Under a drone hangs a battery box, and its bottom carries two packs of 1.5 kg, 72 x 190 mm each and side by side, as well as a 2 kg payload screwed on from below; landings reach 3 g. From the centre, x across and y along, four M3 posts carry it at (±77, ±98), the payload's M4 screws come at (±77, ±40), and walls 2 mm thick stand at x = ±83 and y = ±104, with 20 mm tabs at y = ±72 and x = ±55. A 20 mm strap for each pack passes down just ahead of it, at x = ±58 and y = -96; 300 are needed a year, and weight matters.

The payload's screws lie in line with the posts, so the load runs along the two side strips and the middle can be opened. I rout the floor from 3 mm G10, 172 x 214 mm, which leaves 2 mm outside the walls.

Four windows of 44 x 56 mm take out about 54 g. Each side strip stays 28 mm wide, or 21.6 mm beside a nut's hole. At 3 g a strip carries two payload screws at 15 N each, 58 mm from the posts, and 44 N of battery. At the nut's hole that makes about 1.8 N m, and 1,800 / (21.6 x 3² / 6) = 56 MPa, far below the laminate's strength.

The payload holes are 6.4 mm, for knurled M4 nuts pressed in from above. They sit beside the packs, so a long screw cannot reach a cell. The tab slots are 24.2 x 2.2 mm and the strap slots 25 x 3 mm.

The part in CadQuery (millimetres):

```python
"""Box floor."""

import cadquery as cq

M3_CLEAR = 3.4
LOWER_T = 3
SHEET_T = 2
TAB_L, TAB_ROOT_R, SLOT_W = 20, 1, 2.2
SLOT_L = TAB_L + 2 * TAB_ROOT_R + SLOT_W
BOX_W = 168
BOX_L = 210
BOX_LIP = 2
BOX_POST_AT, BOX_SIDE_TAB_AT, BOX_FRONT_TAB_AT = (77, 98), 72, 55
PACK = (72, 190, 58)
STRAP_X, BELT_W, BELT_T = 58, 20, 1.5
FLOOR_WINDOW, FLOOR_WINDOW_Y = (44, 56), 42
PAYLOAD_AT = (77, 40)
PAYLOAD_NUT_HOLE = 6.4


def four(x, y):
    return [(x, y), (-x, y), (-x, -y), (x, -y)]


BOX_SIDE_X, BOX_FRONT_Y = (BOX_W - SHEET_T) / 2, -(BOX_L - SHEET_T) / 2

windows = (
    cq.Workplane("XY")
    .rarray(PACK[0], 2 * FLOOR_WINDOW_Y, 2, 2)
    .rect(*FLOOR_WINDOW)
    .extrude(LOWER_T)
    .edges("|Z")
    .fillet(8)
)

floor = (
    cq.Workplane("XY")
    .box(BOX_W + 2 * BOX_LIP, BOX_L + 2 * BOX_LIP, LOWER_T, centered=(True, True, False))
    .edges("|Z")
    .fillet(2)
    .faces(">Z")
    .workplane(origin=(0, 0, 0))
    .pushPoints(four(BOX_SIDE_X, BOX_SIDE_TAB_AT))
    .slot2D(SLOT_L, SLOT_W, 90)
    .cutThruAll()
    .pushPoints(four(BOX_FRONT_TAB_AT, BOX_FRONT_Y))
    .slot2D(SLOT_L, SLOT_W)
    .cutThruAll()
    .pushPoints(four(*BOX_POST_AT))
    .hole(M3_CLEAR)
    .pushPoints(four(*PAYLOAD_AT))
    .hole(PAYLOAD_NUT_HOLE)
    .pushPoints([(side * STRAP_X, -PACK[1] / 2 - BELT_T / 2) for side in (1, -1)])
    .slot2D(BELT_W + 5, 3)
    .cutThruAll()
    .cut(windows)
)

result = floor
```
